The left wall of a robot's electronics box, 90 mm long and 49 mm high, must give access to a controller board and let in one motor lead. From the wall's lower rear corner, the board's USB socket lies 57 to 69 mm forward and 12.6 to 23.5 mm up. Its power jack lies at 28 to 37 mm, at the same height. The lead is four wires side by side, 5.4 mm wide together, and enters at 13 mm forward and 17 mm up. The end walls are 3 mm thick, and their edges stand out in the first, third, fifth and seventh of seven 7 mm steps. The lid is bolted to the end walls but also rests on this wall's upper edge, which takes up to 20 N when a switch on the lid is pressed. It is used indoors; one a year.

Three things have to pass at nearly the same height, so one long opening does for all of them. It runs from 8 to 76 mm forward and from 9 to 27 mm up. That leaves about 3.5 mm above and below the USB socket and almost 7 mm in front of it, and the motor lead needs no hole of its own.

Above the 68 mm opening, 22 mm of wall is left to carry the lid. With 20 N at its middle, 3 mm MDF sees 20 × 68 / 4 / (3 × 22² / 6) = 1.4 N/mm², which is little. Below the opening 9 mm is left, and 5 mm between it and the rear notches. Laser cutting makes outline and opening in one pass.

Both upright edges are notched 3 mm deep in steps one, three, five and seven, to take the end walls' fingers. The notches reach 0.05 mm past their steps, for the glue.

The part in CadQuery (millimetres):

```python
"""Box left."""

import cadquery as cq

T = 3  # MDF sheet
PLAY = 0.1  # glue line in fingers and tenons
BOX_L = 90
BOX_H = 49
BOX_FINGERS = 7
BOX_OPENING = (8, 76, 9, 27)  # left wall: motor lead and USB plug


def rectangle(u0, u1, v0, v1):
    return cq.Workplane("XY").moveTo((u0 + u1) / 2, (v0 + v1) / 2).rect(u1 - u0, v1 - v0).extrude(T)


def gaps(start, length, count, first):
    """Every second finger of a joint, from the first (0) or the second (1), with room for the mating finger."""
    step = length / count
    return [(start + k * step - PLAY / 2, start + (k + 1) * step + PLAY / 2) for k in range(first, count, 2)]


def notch_edges(panel, left, right, spans):
    """Finger gaps, one sheet deep, in both upright edges of a panel."""
    for v0, v1 in spans:
        panel = panel.cut(rectangle(left, left + T, v0, v1))
        panel = panel.cut(rectangle(right - T, right, v0, v1))
    return panel


wall = rectangle(0, BOX_L, 0, BOX_H)
wall = notch_edges(wall, 0, BOX_L, gaps(0, BOX_H, BOX_FINGERS, 0))
wall = wall.cut(rectangle(*BOX_OPENING))

result = wall
```
